Behind the relief valve of a hand crimping tool, this screw holds the valve's spring and sets the opening pressure, once, on a gauge. Measured from the body's rear face, an M8 x 1 thread runs 16 mm deep into a 7 mm bore, and the spring (4.2 mm inside, 6.6 mm outside, 11 N/mm) should end about 12 mm deep, where it pushes with 82 N and the valve's 1 mm seat opens at 1,050 bar. Released oil has to flow out past the spring to the reservoir behind the rear face; the yearly number is 4,000.

With a 1 mm pitch, one turn changes the spring by 11 N, which is about 140 bar on the 1 mm seat. A tenth of a turn sets 14 bar, fine enough for a gauge.

82 N is little for an M8 thread, so free-cutting steel 11SMnPb30 will do, threaded, drilled and parted from bar in one set-up. The screw is 8 mm long. At the right setting its rear end lies 4 mm below the face, and there is thread left to turn it either way. A removable locking compound on the thread, left to cure after the setting, keeps the screw there.

The front is a flat 6.7 mm across, just larger than the spring, with a chamfer up to the thread. A 2.5 mm hole right through lets the oil out and still leaves a full seat under the spring. A slot 1.5 mm wide and deep takes a screwdriver from the rear.

The model, in OpenSCAD:

```openscad
// Safety screw. Its front, which bears on the spring, is at z = 0, 12 mm inside
// the body's rear face; +z runs back toward that face.

$fn = 96;

VALVE_THREAD = 8;
PASSAGE_D = 2.5;
VALVE_NOSE_D = 6.7;
SLOT_W = 1.5;
SLOT_DEPTH = 1.5;
SAFETY_SCREW_L = 8;

eps = 0.01;

module screw() {
    difference() {
        rotate_extrude()
            polygon([
                [0, 0],
                [VALVE_NOSE_D / 2, 0],
                [VALVE_THREAD / 2, 0.65],
                [VALVE_THREAD / 2, SAFETY_SCREW_L],
                [0, SAFETY_SCREW_L],
            ]);
        translate([0, 0, -eps])
            cylinder(d = PASSAGE_D, h = SAFETY_SCREW_L + 2 * eps);
    }
}

module slot() {
    translate([-VALVE_THREAD, -SLOT_W / 2, SAFETY_SCREW_L - SLOT_DEPTH])
        cube([2 * VALVE_THREAD, SLOT_W, SLOT_DEPTH + eps]);
}

difference() {
    screw();
    slot();
}
```
